- One of two pivots of a tilting camera head. It is fixed to the fork's cheek and reaches into the head.
- Distances from the head's middle, along the tilt axis:
  - circuit board, edge at 6.9; it reads a 4 × 2 disc magnet on the axis at the pivot's tip;
  - clutch hub from 8.0 to 18.2, with a 6.35 hexagonal hole, slid on from the tip;
  - bearing 10 × 15 × 3 from 19.5, inner ring 11.6 outside, outer ring 12 inside;
  - shaft seal for 16 mm, from 23.4 to 25.8;
  - cheek face at 26.5, with a 16 mm bore 2.5 deep; two M2.5 screws come through it, 4.6 each side of the axis.
- Loads: 0.5 N m from the clutch; a 150 N knock on the head.
- 60 m of water outside the seal; 30 a year.

Bearing, seal and cheek must line up, so journal and seal land are turned in one chucking, in 316 because the outer end is wet.

The big end is 15.98 mm across. It serves as the seal's land and plugs into the cheek. Its two M2.5 holes are blind, so water at the screws goes no further. The clutch's 0.5 N m puts 0.5 / 0.0092 = 54 N on each screw.

A 10 mm journal carries the bearing. The collar behind it is 11.4 mm across and so touches only the inner ring. Even with the whole knock on this pivot, the journal sees only a few MPa.

The inner end is milled to a 6.28 mm hexagon for the clutch hub. The tip stops at 7.3 mm, clear of the board, with a 4.05 mm pocket for the magnet. One fault remains: the milling ends 0.7 mm short of the tip and leaves a rim up to 7 mm across, which will not pass the hub. The cut must run out to the end.

The model, in build123d:

```python
"""Gear trunnion."""

from build123d import *

PITCH = {1.6: 0.35, 2: 0.4, 2.5: 0.45, 3: 0.5, 4: 0.7, 5: 0.8}
POINT = 0.3  # length of a drill's point, in diameters
EDGE = 0.3  # broken edge
SLIP = 0.04  # the big end is half this much under the cheek's bore
CLUTCH_L = 10.2
CLUTCH_HEX, CLUTCH_HEX_D, HEX_PLAY = 6.35, 7.2, 0.07  # the hub slides onto a quarter-inch hexagon, whose corners are turned off
TRUNNION_D, TRUNNION_END, TRUNNION_STEP, TRUNNION_SCREW = 16, 29, 22.9, 4.6
THIN_BEARING = (10, 11.6, 12, 15, 3)  # 6700
THIN_COLLAR = 11.4
THIN_PLAY = 0.1
TILT_SEAT = 19.5
TILT_CLUTCH = 18.2
TILT_TIP = 7.3
MAGNET_D, MAGNET_L, MAGNET_PLAY = 4, 2, 0.05  # in the gear trunnion's tip, where the head board reads the tilt from it
TOP = (Align.CENTER, Align.CENTER, Align.MAX)


def on_z(z, spots, way=1):
    return [Pos(x, y, z) * Rot(90 - 90 * way, 0, 0) for x, y in spots]


def sunk(sites, depth):
    return [site * Pos(0, 0, -depth) for site in sites]


def half_section(corners):
    """The sketch of a turned shape from its corners (radius, z); a third number is that corner's chamfer."""
    points = []
    for k, corner in enumerate(corners):
        here = Vector(corner[:2])
        if len(corner) == 2:
            points.append(here)
        else:
            points += [here + (Vector(corners[n % len(corners)][:2]) - here).normalized() * corner[2] for n in (k - 1, k + 1)]
    with BuildSketch(Plane.XZ) as sketch:
        with BuildLine():
            Polyline(points, close=True)
        make_face()
    return sketch.sketch


def bored(sites, d, depth, lead=0):
    with Locations(*sites):
        Cylinder(d / 2, depth, align=TOP, mode=Mode.SUBTRACT)
        if lead:
            Cone(d / 2, d / 2 + lead, lead, align=TOP, mode=Mode.SUBTRACT)


def drilled(sites, d, depth, lead=0):
    bored(sites, d, depth, lead)
    with Locations(*sunk(sites, depth)):
        Cone(0, d / 2, POINT * d, align=TOP, mode=Mode.SUBTRACT)


def tapped(sites, m, depth):
    drilled(sites, m - PITCH[m], depth + 2 * PITCH[m])
    bored(sites, m, depth)


def round_the_hexagon(z):
    """What is milled off the end of a shaft that takes a clutch's hub."""
    with BuildSketch(Plane.XY.offset(z)) as sketch:
        Circle(CLUTCH_HEX_D)
        RegularPolygon((CLUTCH_HEX - HEX_PLAY) / 2, 6, major_radius=False, mode=Mode.SUBTRACT)
    return sketch.sketch


def trunnion(inner_end, outer_end, hexagon_from=None):
    """The pivot of the head; z is the distance from the head's middle."""
    r, journal, shoulder = (TRUNNION_D - SLIP / 2) / 2, THIN_BEARING[0] / 2, TILT_SEAT + THIN_BEARING[4] + THIN_PLAY
    with BuildPart() as pivot:
        revolve(half_section([
            *inner_end, (journal, shoulder), (THIN_COLLAR / 2, shoulder), (THIN_COLLAR / 2, TRUNNION_STEP), (r, TRUNNION_STEP, 0.2), *outer_end(r)]), Axis.Z)
        tapped(on_z(TRUNNION_END, [(-TRUNNION_SCREW, 0), (TRUNNION_SCREW, 0)]), 2.5, 4.1)
        if hexagon_from:
            extrude(round_the_hexagon(hexagon_from), CLUTCH_L, dir=(0, 0, -1), mode=Mode.SUBTRACT)
    return pivot.part


pocket, floor = (MAGNET_D + MAGNET_PLAY) / 2, TILT_TIP + MAGNET_L
inner = [(0, floor), (pocket, floor), (pocket, TILT_TIP), (CLUTCH_HEX_D / 2, TILT_TIP, 0.8), (CLUTCH_HEX_D / 2, TILT_CLUTCH), (THIN_BEARING[0] / 2, TILT_CLUTCH, EDGE)]

result = trunnion(inner, lambda r: [(r, TRUNNION_END, EDGE), (0, TRUNNION_END)], hexagon_from=TILT_CLUTCH)
```
